- A place to hang a hand-held control pendant on the front of a machine's column, used many times a day with one hand.
- The column's face is 30 mm wide and flat, with an 8 mm aluminium wall.
- The pendant weighs under 1 kg. It hangs by a loop with a 7 mm round bar, 53 mm wide inside.
- The bar should hang about 30 mm off the column, so that the pendant's back clears it when it hangs turned.
- It must not slip off when the bench is knocked.
- Hands and sleeves brush past it, and coatings would wear through where the loop rubs.
- 200 a year.

The loop rubs on the peg all day, so I choose bare stainless steel, which has no coating to lose. A strip of 1.5 mm 304, 14 mm wide, is cut by laser and folded twice.

The arm reaches 53 mm from the column, and its end turns up 8 mm. That is more than the bar's thickness, so a knock does not roll the loop off, yet a small lift frees it. The foot runs 28 mm down the column and has two M4 screws, 10 mm apart, in threads in the column's wall.

The arm is flat, so the bar can slide out to the turned-up end, where its middle is 53 - 1.5 - 3.5 = 48 mm from the column. With 10 N there, the bend at the root sees 480 N mm. The strip's section modulus is 14 x 1.5² / 6 = 5.25 mm³, which gives 91 MPa, well under the yield of about 200 MPa. The corners of both ends are rounded to 6 mm, and tumbling takes the edge off the rest, for the sake of sleeves and hands.

One need is missed: nothing keeps the bar about 30 mm off the column. It can slide inward as well as outward, until the pendant's back touches the column. A shallow dip, 3 mm deep and 16 mm wide, must be pressed across the arm with its lowest point 30 mm from the column, for the bar to lie in.

CAD program (OpenSCAD, mm):

```openscad
// Pendant peg. A hook of sheet: z out of the column, y up from the top of its arm.

$fn = 96;

CLEAR = 4.5;
SHEET = 1.5;
PEG_W = 14;
PEG_FOOT = 28;
PEG_HOLES = [[0, -12], [0, -22]];
PEG_L = 53;
PEG_RISE = 8; // its end is turned up past the loop's bar
CORNER = 6;
eps = 0.01;

root = 2 * SHEET;
tip = PEG_L - 2 * SHEET;

function arc(centre, r, from, to, steps = $fn / 4) =
    [for (i = [0:steps])
        let (a = from + (to - from) * i / steps)
        centre + r * [cos(a), sin(a)]];

// The bent sheet from the side, (y, z), with inside radii of SHEET.
// Both ends run over by eps, for the outline to trim.
module section() {
    root_bend = [-2 * SHEET, root];
    tip_bend = [SHEET, tip];
    polygon(concat(
        [[PEG_RISE + eps, PEG_L - SHEET]],
        arc(tip_bend, SHEET, 90, 180),
        arc(root_bend, 2 * SHEET, 0, -90),
        [[-PEG_FOOT - eps, 0], [-PEG_FOOT - eps, SHEET]],
        arc(root_bend, SHEET, -90, 0),
        arc(tip_bend, 2 * SHEET, 180, 90),
        [[PEG_RISE + eps, PEG_L]]
    ));
}

// The peg seen along z, with the corners of both flanges rounded.
module outline() {
    translate([0, (PEG_RISE - PEG_FOOT) / 2])
        offset(r = CORNER)
            square([PEG_W - 2 * CORNER, PEG_FOOT + PEG_RISE - 2 * CORNER], center = true);
}

module drill(places, d, depth) {
    for (p = places)
        translate([p[0], p[1], -eps])
            cylinder(d = d, h = depth + 2 * eps);
}

difference() {
    intersection() {
        rotate([90, 0, 90])
            linear_extrude(PEG_W + 2, center = true)
                section();
        translate([0, 0, -1])
            linear_extrude(PEG_L + 2)
                outline();
    }
    drill(PEG_HOLES, CLEAR, SHEET);
}
```
